This plate closes the left end of a bench syringe pump's housing, where spills and wiping with 70% ethanol are routine and gloved hands touch the outer edges. It meets the end of a bent cover of 1.2 mm mild steel, flush and liquid-tight; measured forward and up from the plate's lower rear corner, the cover's skin runs through (0, 59), (0, 81.5), (7, 78), (131, 78), (138, 81.5), (270.8, 23.8) and (247, 0) mm, with radii of 2.4 mm at the two crests, 1.2 mm at their feet and 21 mm at the nose, and a removable tray closes the bottom and the rear below 59 mm. Two mild steel lugs, 18 mm wide and 20 mm high, join the inner face 52 and 207 mm forward and together pass half the weight of a 6 kg pump, about 30 N; we need 1,000 plates a year.

The plate has to follow the cover's outline, seal against it and leave no sharp edge outside. I cut it flat from 3 mm DC01, which welds to a cover and lugs of the same kind of steel. A laser follows this outline without a tool, which suits 1,000 a year. A TIG weld, run without a break along the whole seam, closes it to spills; the seam is then dressed and powder coated.

The 30 N on the lugs does not set the thickness; the edge does. I round the whole outer rim to 1.5 mm, and 3 mm plate still keeps 1.5 mm of square edge beside the weld. Sheet as thin as the cover could not hold that radius. The rounded rim alone would still leave sharp edges outside: a square 90 degrees at the outline's lower rear corner, and a square inner edge beside the tray. So I round that corner to 3 mm in the outline and break that edge by 0.5 mm. The break ends where the cover begins, because the seam needs a square edge for its weld.

The outline copies the cover's skin except at the feet of the two crests. There I use 3 mm radii instead of 1.2 mm, so that the rounding cutter can follow the edge. The plate stands only 0.05 mm proud in those corners.

The part in build123d (millimetres):

```python
"""Left side. hand is -1 for the left wall and 1 for the right.

The inner face lies at x = 0; y runs rearward and z up. The plate's lower rear corner is at y = 67, z = 10.
"""

from math import radians, tan
from build123d import *

SHEET = 1.2
SIDE_T = 3
BOTTOM, DECK, BACK_Y = 10, 88, 67
CHIN_Y, NOSE_R, SLOPE = -180, 21, 23.5
CREST_Y, DAM_W, DAM_H = -71, 7, 3.5  # spill dams before and behind the deck
EDGE_R = 1.5
CORNER_R, EDGE_BREAK = 3, 0.5  # the lower rear corner, and the inner edge beside the tray
LIP_Z = 69
CREST_Z = DECK + DAM_H
RISE = tan(radians(SLOPE))
NOSE = (CREST_Z - BOTTOM - RISE * (CREST_Y - CHIN_Y)) / (1 + RISE)  # the chin runs out at 45 degrees to meet the slope
COVER_SKIN = [(CHIN_Y, BOTTOM), (CHIN_Y - NOSE, BOTTOM + NOSE), (CREST_Y, CREST_Z), (CREST_Y + DAM_W, DECK),
              (BACK_Y - DAM_W, DECK), (BACK_Y, CREST_Z), (BACK_Y, LIP_Z)]
COVER_RADII = [NOSE_R, 2 * SHEET, SHEET, SHEET, 2 * SHEET]


def rounded(corners):
    """A polygon; a third number rounds that corner."""
    with BuildSketch() as shape:
        Polygon(*[c[:2] for c in corners], align=None)
        for x, y, r in (c for c in corners if len(c) == 3):
            fillet(shape.vertices().sort_by_distance((x, y, 0))[0], r)
    return shape.sketch


def side_outline():
    bends = [(*corner, r) for corner, r in zip(COVER_SKIN[1:], COVER_RADII)]
    bends[2:4] = [(y, z, 3) for y, z, _ in bends[2:4]]  # room for the rounding cutter at the dams' feet
    return rounded([(BACK_Y, BOTTOM, CORNER_R), *bends[::-1], COVER_SKIN[0]])


hand = -1

with BuildPart() as side:
    with BuildSketch(Plane.YZ):
        add(side_outline())
    extrude(amount=hand * SIDE_T)
    outside = side.faces().sort_by(Axis((0, 0, 0), (hand, 0, 0)))[-1]
    fillet(outside.edges(), EDGE_R)
    # a chamfer would run on round the whole inner edge; this cut runs out at the chin and stops at the cover's lip
    with BuildLine(Plane.YZ):
        Line((CHIN_Y - 2 * EDGE_BREAK, BOTTOM), (BACK_Y - CORNER_R, BOTTOM))
        CenterArc((BACK_Y - CORNER_R, BOTTOM + CORNER_R), CORNER_R, -90, 90)
        Line((BACK_Y, BOTTOM + CORNER_R), (BACK_Y, LIP_Z))
    with BuildSketch(Plane.XZ.offset(2 * EDGE_BREAK - CHIN_Y)):
        Polygon((2 * hand * EDGE_BREAK, BOTTOM - EDGE_BREAK), (-hand * EDGE_BREAK, BOTTOM - EDGE_BREAK),
                (-hand * EDGE_BREAK, BOTTOM + 2 * EDGE_BREAK), align=None)
    sweep(mode=Mode.SUBTRACT)

result = side.part
```
